One of two parallel plates that form a sprung wheel arm on a tracked robot. Datum is the pivot, x to the rear, z up. A plastic bush, 12 mm outside with an 18 mm flange, goes in at the pivot. The axle's 10 mm spigots sit at (46.5, -56.5). The other plate is 13 mm away; three M3 x 20 screws come through it at (31, -17.5), (14, -23.5) and (42, -1), and must thread into this plate, from which their tips stand out 1 mm towards a frame 1.5 mm away. The last screw carries a spring's eye, pulling up to 320 N towards (94, -42); its 18 mm wide coils start about 8 mm from that screw. A fixed 8 mm pin at (21, -2.5) must stop the arm 2 degrees down and 20 degrees up. On a hard landing this plate takes 0.8 kN at the axle. Mud and water reach it. With two per robot, 300 a year.

The pin has to stop the swing, so the plate gets a window round it. Its two seats have a 4.6 mm radius, 0.6 mm more than the pin's, and are placed for the pin to meet them at 2 degrees down and 20 up. The window ends at these seats. A larger one, with a corner at (12, -13.5), would save a little weight, but cut away the spot that the pin should meet on the lower seat. The pin would land on the slanting edge beside it, and the arm would stop only at 20.8 degrees up. The other plate's designer is asked to end its window at the same two seats: with that corner, it would meet the pin 0.8 degrees later and leave the blow to this plate.

With the seat whole, the axle's lever at full bump is 63 mm and the pin's 21 mm, so 0.8 kN at the wheel becomes 2.4 kN at the pin. On 3 mm of steel and an 8 mm pin that is 100 MPa of bearing pressure. The slanting edge would leave the pin a lever of only 13.9 mm against the axle's 63.5 mm, which makes 3.65 kN and 152 MPa.

3 mm mild steel is also thick enough for M3 threads, so the three screws need no nuts on this side, where space is short. The axle hole is 10.2 mm in a boss of 11 mm radius. Below the spring's screw the edge is cut back to x = 37.5, because the coils are wider than the gap between the plates and would rub.

The outline is laser cut, the M3 holes tapped, the bush's hole reamed, and the plate powder coated with that hole and the threads plugged, because the powder would keep out the bush and the screws.

The model, in FreeCAD:

```python
"""Inner front arm, drawn flat from the pivot: the brief's z is y here, and the thickness runs along z."""

import math
import FreeCAD as App
import Part
from FreeCAD import Vector

PLATE_3 = 3  # the plate's thickness
FRONT_ARM = dict(axle=(46.5, -56.5), tip=(42, -1), stop=(21, -2.5), ties=[(31, -17.5), (14, -23.5)], swing=(-2, 20))
AXLE_BOSS_R = 11
LOBE_R = 6
STOP_PLAY = 0.6
BUSH = (10, 12, 7, 18, 1)  # bore, outside, length, flange, flange thickness
SPIGOT_HOLE = 10.2
SPACER_D = 8


def polar(centre, r, angle):
    return centre[0] + r * math.cos(math.radians(angle)), centre[1] + r * math.sin(math.radians(angle))


def turned_by(point, angle):
    return polar((0, 0), math.hypot(*point), math.degrees(math.atan2(point[1], point[0])) + angle)


def around(centre, r, start, end):
    """Corners for outline(): clockwise round a boss."""
    return [polar(centre, r, start), (*polar(centre, r, end), r)]


def radius_arc(start, end, r):
    """The shorter arc from start to end, clockwise if r is positive."""
    chord = end - start
    sagitta = math.copysign(abs(r) - math.sqrt(r**2 - chord.Length**2 / 4), r)
    left = Vector(-chord.y, chord.x, 0).normalize()
    return Part.Arc(start, (start + end) * 0.5 + left * sagitta, end).toShape()


def outline(corners):
    """A face through corners; a third number is the radius of the arc that arrives there, positive clockwise."""
    edges = []
    for a, b in zip(corners, corners[1:] + corners[:1]):
        start, end = Vector(a[0], a[1], 0), Vector(b[0], b[1], 0)
        edges.append(radius_arc(start, end, b[2]) if len(b) > 2 else Part.LineSegment(start, end).toShape())
    return Part.Face(Part.Wire(edges))


def belt_line(circles):
    """The taut line round (centre, radius) circles that are listed counterclockwise."""
    pairs = list(zip(circles, circles[1:] + circles[:1]))
    normals = [math.degrees(math.atan2(b[1] - a[1], b[0] - a[0]) - math.acos((ra - rb) / math.dist(a, b))) for (a, ra), (b, rb) in pairs]
    edges = []
    for k, ((a, ra), (b, rb)) in enumerate(pairs):
        start, sweep = normals[k - 1], (normals[k] - normals[k - 1]) % 360
        edges.append(Part.Arc(*(Vector(*polar(a, ra, start + sweep * part), 0) for part in (0, 0.5, 1))).toShape())
        edges.append(Part.LineSegment(Vector(*polar(a, ra, normals[k]), 0), Vector(*polar(b, rb, normals[k]), 0)).toShape())
    return Part.Wire(edges)


def stop_seats(arm):
    """The window in which the frame's stop spacer limits the swing: full bump, half way, and full droop."""
    play = math.degrees(STOP_PLAY / math.hypot(*arm["stop"]))
    return [(turned_by(arm["stop"], angle), SPACER_D / 2 + STOP_PLAY) for angle in (play - arm["swing"][1], -sum(arm["swing"]) / 2, -play - arm["swing"][0])]


def hole(centre, r):
    """A cutter right through the plate."""
    return Part.makeCylinder(r, PLATE_3 + 2, Vector(*centre, -1))


def front_arm_blank():
    blank = outline([*around((0, 0), 9.5, 210, 85), *around(FRONT_ARM["tip"], LOBE_R, 80, -90), (37.5, -12), (37.5, -20), (41, -36, -25),
                     *around(FRONT_ARM["axle"], AXLE_BOSS_R, 40, -130), (21, -39), (8, -26)]).extrude(Vector(0, 0, PLATE_3))
    window = Part.Face(belt_line(stop_seats(FRONT_ARM)))  # no wider, or the pin loses its seat at full bump
    window.translate(Vector(0, 0, -1))
    return blank.cut([
        window.extrude(Vector(0, 0, PLATE_3 + 2)),
        hole((0, 0), BUSH[1] / 2),
        hole((25, -27), 2.5),
        hole(FRONT_ARM["axle"], SPIGOT_HOLE / 2),
    ])


FRONT_TIES = FRONT_ARM["ties"] + [FRONT_ARM["tip"]]  # a third tie passes through the front spring's eye

arm = front_arm_blank().cut([hole(tie, 3 / 2) for tie in FRONT_TIES])  # M3

result = arm
Part.show(result)
```
